- Brings a front derailleur's cage back when the cable is released.
- Datum: the axis of the pin between cage and link. The spring sits round a sleeve 8 mm across on that pin.
- Room: 16.7 mm along the pin, and 6.7 mm outboard of the axis, where the cage's flat plate stands.
- Rear end: pushes on that plate.
- Front end: pushes on a round peg of the link, about 2 mm in radius, 12 mm from the axis towards the link's upper pivot. At rest the link leans 5° from upright.
- Torque: at least 0.55 N m at rest and at most 1.15 N m after a further 21° of swing. The swing can reach 33°.
- Play on the sleeve and pin takes up about 6.5° of winding.
- Rain and salt, many thousands of shifts. 30,000 a year.

High torque in a 13 mm circle calls for wire that is deep in the bending direction. The section is 2.2 mm deep and 1.6 mm wide, so eight coils at 1.8 mm pitch fit the length. Stainless spring steel 301 stands the salt; it is coiled, then stress relieved.

At a mean radius of 5.4 mm the rate is 16.9 N mm per degree. Winding it 45° at assembly, less the 6.5° lost to play, gives 0.65 N m at rest and 1.0 N m after 21°. Nominal bending stress is then 6 × 1,005 / (1.6 × 2.2²) = 780 MPa, before the coil's curvature is counted.

The load winds the coil tighter. Its bore, 8.6 mm at rest, shrinks to about 8.5 mm at full swing and still clears the sleeve.

Both legs are straight and 12 mm long. One lies along the plate and the other against the peg, so neither needs a hook.

The program draws the spring as fitted at rest, with the 45° already wound in. Coiled to that shape it would be slack at rest. The free spring must have its legs 45° less wound: 7.98 turns where the drawing has 8.11, and a bore of 8.8 mm.

CAD program (FreeCAD, mm):

```python
"""Return spring, drawn as fitted at rest, already wound by 45°; it is not the free shape to coil.

z runs forward along the pin's axis, from the middle of the rearmost wire.
"""

import FreeCAD as App
import Part
from FreeCAD import Vector
from math import asin, cos, degrees, hypot, radians, sin, tan


def polar(length, angle):
    return Vector(length * cos(radians(angle)), length * sin(radians(angle)), 0)


DRAFT = 3
LEAN = tan(radians(DRAFT))
REST = 5
SPAN, SLOPE = 20.5, 46  # from the outer to the inner pivots, and the fall of that line
OUTER_PIN = Vector(-39.5, 57.5, 0)
INNER_PIN = OUTER_PIN + polar(SPAN, -SLOPE)
SPRING_PEG, SPRING_PEG_R, SPRING_PEG_LEVEL = 12, 1.8, -9
WIRE_W, COIL_R, COIL_PITCH, COIL_X = 1.6, 5.4, 1.8, -20.5
WIRE_T = 2.2
COILS = 8
LEG = 12
SHEET = 1.5
OUTER_Y = -45.5
CAGE_W = 12
INNER_Y = OUTER_Y + CAGE_W


def spring_legs():
    """The lean of both legs from upright: the one on the cage, the one on the link."""
    flank, plate = COIL_R + WIRE_T / 2, INNER_PIN.x - INNER_Y - SHEET
    reach = hypot(flank, LEG)
    touch = SPRING_PEG_R + (COIL_X + (COILS + 0.1) * COIL_PITCH + WIRE_W / 2 - SPRING_PEG_LEVEL) * LEAN
    return degrees(asin(plate / reach) - asin(flank / reach)), degrees(asin((flank + touch) / SPRING_PEG)) - REST


def spring_path():
    first, last = spring_legs()
    height = (COILS + (last - first) / 360) * COIL_PITCH
    start, end = polar(COIL_R, 180 - first), polar(COIL_R, 180 - last) + Vector(0, 0, height)
    return start - polar(LEG, 90 - first), start, end, end + polar(LEG, 90 - last)


def wire_section(middle, along):
    up = Vector(0, 0, WIRE_W / 2)
    across = along.cross(Vector(0, 0, 1)).normalize() * (WIRE_T / 2)
    corners = [middle - across - up, middle + across - up, middle + across + up, middle - across + up]
    return Part.makePolygon(corners + corners[:1])


tip, start, end, other_tip = spring_path()
coil = Part.makeHelix(COIL_PITCH, end.z, COIL_R, 0, True)
coil.rotate(Vector(0, 0, 0), Vector(0, 0, 1), 180 - spring_legs()[0])
spring = Part.Wire(coil.Edges).makePipeShell([wire_section(start, start - tip)], True, True)

legs = []
for root, to in ((start, tip), (end, other_tip)):
    legs.append(Part.Face(wire_section(root, to - root)).extrude(to - root))
spring = spring.multiFuse(legs, 1e-5)

result = spring
Part.show(result)
```
